- Keeps a bearing ball in place along its pin, at each end of a robot's gas balancing cylinder.
- The pin is 40 mm across here and passes through the part.
- On one side is the ball's flat end, 45 mm across. Around the ball, set back 3 mm, is an outer ring of 62 mm that must stay free to tilt.
- On the other side is the floor of a 55 mm bore, 12 mm from the ball. The part is dropped in through that bore before the cylinder is fitted. The bore lies level, and only its last 2 mm surround the part; the rest of the part stands in the open gap that the cylinder's eye comes into.
- The pin carries the cylinder's thrust. Only side forces from slight misalignment reach this part.
- Dusty indoor air; no lubrication.
- Two per robot: 300 a year.

This is a plain ring in compression, so C45 steel is ample. It is turned from tube, which leaves little bore to cut, and blackened against rust.

The length is 12 mm, the gap it fills. The bore is 40.1 mm, so it slides over the pin without taking any of the thrust. The outside is 54.6 mm. That passes the 55 mm bore with 0.4 mm to spare and sets the ring near centre. It doesn't hold it there: only 2 mm of the ring stand in the bore, and its centre of gravity is 5.5 mm from the floor, so it would tip out. A dab of stiff grease on its wide end, kept off the ball, sticks it to the floor until the pin arrives.

Over the last 4 mm the outside tapers to 47 mm. The ring then bears on the ball's 45 mm end face but stays away from the outer ring when that tilts. The other end keeps its full width and spreads the side force on the bore's floor.

The model, in build123d:

```python
"""Balancer spacer."""

import math
from build123d import *

BALANCER_BEARING = (40, 62, 28, 22)  # GE 40: bore, outside, ball, ring
BALANCER_SEAT = 55
BALANCER_SPACER = 12


def outline(corners, inset=0.0):
    """The face within rounded corners, or a circle, drawn in by inset."""
    if not isinstance(corners, list):
        return Face(Wire.make_circle(corners[2] - inset, Plane((corners[0], corners[1], 0))))
    points = [Vector(u, v) for u, v, _ in corners]
    hand = math.copysign(1, sum(a.cross(b).Z for a, b in zip(points, points[1:] + points[:1])))
    bends = []
    for k, (point, (_, _, r)) in enumerate(zip(points, corners)):
        into, out = (point - points[k - 1]).normalized(), (points[(k + 1) % len(points)] - point).normalized()
        turn = math.atan2(into.cross(out).Z, into.dot(out))
        inward = (out - into).normalized()
        point += inward * (inset * hand * math.copysign(1, turn) / math.cos(turn / 2))
        r = r and max(r - inset * hand * math.copysign(1, turn), 1)
        run = r * abs(math.tan(turn / 2))
        bends.append((point - into * run, point + inward * (r / math.cos(turn / 2) - r), point + out * run, out, r))
    edges = []
    for (start, middle, end, out, r), following in zip(bends, bends[1:] + bends[:1]):
        if (following[0] - end).dot(out) <= 0:
            raise ValueError(f"two corner radii overlap near {end}")
        if r:
            edges.append(Edge.make_three_point_arc(start, middle, end))
        edges.append(Edge.make_line(end, following[0]))
    return Face(Wire(edges))


SPACER = [(BALANCER_BEARING[0] / 2 + 0.05, 0), (BALANCER_SEAT / 2 - 0.2, 0), (BALANCER_SEAT / 2 - 0.2, BALANCER_SPACER - 4), (BALANCER_SEAT / 2 - 4, BALANCER_SPACER), (BALANCER_BEARING[0] / 2 + 0.05, BALANCER_SPACER)]
profile = SPACER

points, corners = [Vector(corner[:2]) for corner in profile], []
for k, (u, v, r, *_) in enumerate((*corner, 0) for corner in profile):
    ends = [points[k] + (points[k] - points[j % len(points)]).normalized() * r for j in (k - 1, k + 1)]
    corners += [(end.X, end.Y, 0) for end in ends] if r < 0 else [(u, v, r)]
with BuildPart() as body:
    revolve(Plane.XZ * outline(corners), Axis.Z)

result = body.part
```
